A quarter-turn gearbox needs the wheel that a single-start, right-hand worm drives through 90°, with a ratio of 38:1 and 180 Nm on a 14 mm square shaft, which reaches 34 mm up from the mounting face. The worm's axis passes 47 mm from the shaft's and 34 mm above that face; its pitch diameter is 27.5 mm and its thread 22 mm long. The wheel runs in 42 mm bores in the case's floor (0 to 17.5 mm) and in the lid (49.8 to 63.3 mm), both to be sealed against grease and rain; two stop screws at the worm's height, 25 mm either side of the axis, end the stroke with their tips 15 mm in front of it, on the side away from the worm, and shift by up to 5° each. At both ends of the stroke the square's flats lie along and across the worm; at the clockwise end, seen from above, the pointer's two screws lie in line with it. A pointer with two M4 screws on a 30 mm circle and a 19 × 6 mm sealing cap go on top; 3,000 a year.

Only part of the rim ever meets the worm. The stroke takes 90°, the thread's length about 19° at each end and the stops 5° each, 138° in all; the teeth run over some 143°. The rest is cut away to two flanks, 15 mm off the axis, which meet the stop screws with 7.2 kN.

The teeth are of module 1.75 and 20 mm wide, and carry 180 / 0.0333 = 5.4 kN. They are hobbed without a throat, so the worm touches a narrow patch until they bed in. That is why the casting is ductile iron of grade 700-2, and why the teeth are 0.6 mm thicker than standard.

Hub and gear are one piece. The 41.9 mm hub has an O-ring groove in each bore, and a 48 mm shoulder rests on the floor with 0.5 mm of float under the lid. The square is broached right through, and the cap closes the hole above it.

The part in CadQuery (millimetres):

```python
"""Sector."""

from math import acos, asin, cos, degrees, hypot, pi, radians, sin, tan
import cadquery as cq

STROKE = 90
PLAY = 0.05
BREAK = 0.5
GROOVE_W = 2.7
GROOVE_DEPTH = 1.6
SQUARE = 14
SQUARE_R = 2.5
STEM_OUT = 34
PILOT_D = 14.5
CASE_H = 52
WORM_Z = 34
FLOOR = 17.5
REGISTER_H = 3
WORM_BORE = 19
COVER_T = 8.5
COLLAR_H = 2
GASKET_GAP = 0.8
DIAL_PITCH = 30
DIAL_SCREW_D = 4
DIAL_SCREW_L = 8
MODULE = 1.75
TEETH = 38
PRESSURE_ANGLE = 20
FACE_W = 20
WORM_PD = 27.5
THICKER = 0.6  # the iron teeth are thicker than standard, and the hard worm's thread thinner
HUB_D, SHOULDER_D, FLANK, FLANK_R, HUB_FLOAT = 42, 48, 15, 5.5, 0.5
COARSE = {4: 0.7, 6: 1, 8: 1.25}
LEAD_ANGLE = asin(MODULE / WORM_PD)  # 3.6 degrees, so the worm locks itself
LEAD = pi * MODULE / cos(LEAD_ANGLE)
PITCH_R = TEETH * LEAD / (2 * pi)
TIP_R, ROOT_R = PITCH_R + MODULE, PITCH_R - 1.25 * MODULE
COVER_Z = CASE_H + GASKET_GAP
HUB_BOTTOM, SHOULDER_TOP, HUB_TOP = BREAK, COVER_Z - REGISTER_H - HUB_FLOAT, COVER_Z + COVER_T + COLLAR_H + 1
HUB_RINGS = (FLOOR / 2, COVER_Z + COVER_T / 2)
SQUARE_TOP = STEM_OUT + 2


def mirrored(half):
    """A section that is symmetric about y = 0, from its upper half."""
    return [*half, *((x, -y) for x, y in reversed(half))]


def turned(point, angle):
    """The point, turned about the origin by that many degrees."""
    x, y = point
    c, s = cos(radians(angle)), sin(radians(angle))
    return x * c - y * s, x * s + y * c


def tapped(d, depth):
    """The sizes of a blind tapped hole: core, thread, thread depth, drilled depth."""
    return d - COARSE[d], d, depth, depth + 1.5 * COARSE[d]


def turned_groove(root, width, z):
    return (
        cq.Workplane("XY", origin=(0, 0, z - width / 2))
        .circle(root)
        .circle(root / 2)
        .extrude(width)
        .edges("%CIRCLE")
        .edges(cq.selectors.RadiusNthSelector(0))
        .fillet(BREAK)
    )


def ring_groove(bore, z):
    return turned_groove(bore - 2 * GROOVE_DEPTH, GROOVE_W, z)


def tooth_flank(r):
    """The point at radius r on the involute flank of a tooth that is centred on +x."""
    pressure = radians(PRESSURE_ANGLE)
    roll = acos(min(PITCH_R * cos(pressure) / r, 1))
    angle = (LEAD / 2 + THICKER) / (2 * PITCH_R) + tan(pressure) - pressure - tan(roll) + roll
    return r * cos(angle), r * sin(angle)


twist = degrees(FACE_W * tan(LEAD_ANGLE) / PITCH_R)  # helical teeth without a throat
base_r = PITCH_R * cos(radians(PRESSURE_ANGLE))
flank = [tooth_flank(base_r + (TIP_R - base_r) * k / 4) for k in range(5)]
foot = tuple(c * ROOT_R / base_r for c in flank[0])
tooth = mirrored([foot, *flank])[::-1]  # counterclockwise, from foot to foot

pitch = 360 / TEETH
start = pitch / 2 - twist / 2  # so that each stop flank ends in a tooth
gear = cq.Workplane("XY", origin=(0, 0, WORM_Z - FACE_W / 2)).moveTo(*turned(tooth[0], start))
for k in range(TEETH):
    angle = start + k * pitch
    points = [turned(p, angle) for p in tooth]
    gear = (
        gear.lineTo(*points[1])
        .spline(points[2:6], includeCurrent=True)
        .threePointArc(turned((TIP_R, 0), angle), points[6])
        .spline(points[7:11], includeCurrent=True)
        .lineTo(*points[11])
        .threePointArc(turned((ROOT_R, 0), angle + pitch / 2), turned(tooth[0], angle + pitch))
    )
gear = gear.close().twistExtrude(FACE_W, twist)

# the flanks that meet the stop screws
half_stroke = radians(STROKE / 2)
apex = -FLANK / cos(half_stroke)
reach = 4 * TIP_R
wedge = (
    cq.Workplane("XY")
    .polyline(
        [
            (apex, 0),
            (apex + reach * sin(half_stroke), -reach * cos(half_stroke)),
            (apex + reach * sin(half_stroke), reach * cos(half_stroke)),
        ]
    )
    .close()
    .extrude(CASE_H)
)
shoulder = cq.Workplane("XY", origin=(0, 0, FLOOR)).circle(SHOULDER_D / 2).extrude(SHOULDER_TOP - FLOOR)
sector = (
    gear.intersect(wedge)
    .union(shoulder)
    .edges("|Z")
    .filter(lambda e: abs(e.Length() - FACE_W) < 0.01 and abs(hypot(e.Center().x, e.Center().y) - SHOULDER_D / 2) < 0.01)
    .fillet(FLANK_R)
)

hub = (
    cq.Workplane("XY", origin=(0, 0, HUB_BOTTOM))
    .circle(HUB_D / 2 - PLAY)
    .extrude(HUB_TOP - HUB_BOTTOM)
    .faces("<Z or >Z")
    .edges()
    .chamfer(BREAK)
)
sector = sector.union(hub)
for z in HUB_RINGS:
    sector = sector.cut(ring_groove(HUB_D, z))

sector = (
    sector.faces(">Z")
    .workplane(origin=(0, 0, HUB_TOP))
    .cboreHole(PILOT_D, WORM_BORE, HUB_TOP - SQUARE_TOP)
    .faces(">Z")
    .workplane(origin=(0, 0, HUB_TOP))
    .polarArray(DIAL_PITCH / 2, -STROKE / 2, 360, 2)
    .cboreHole(*tapped(DIAL_SCREW_D, DIAL_SCREW_L))
)
square = (
    cq.Workplane("XY")
    .rect(SQUARE, SQUARE)
    .extrude(SQUARE_TOP)
    .edges("|Z")
    .fillet(SQUARE_R)
    .rotate((0, 0, 0), (0, 0, 1), STROKE / 2)
)

result = sector.cut(square)
```
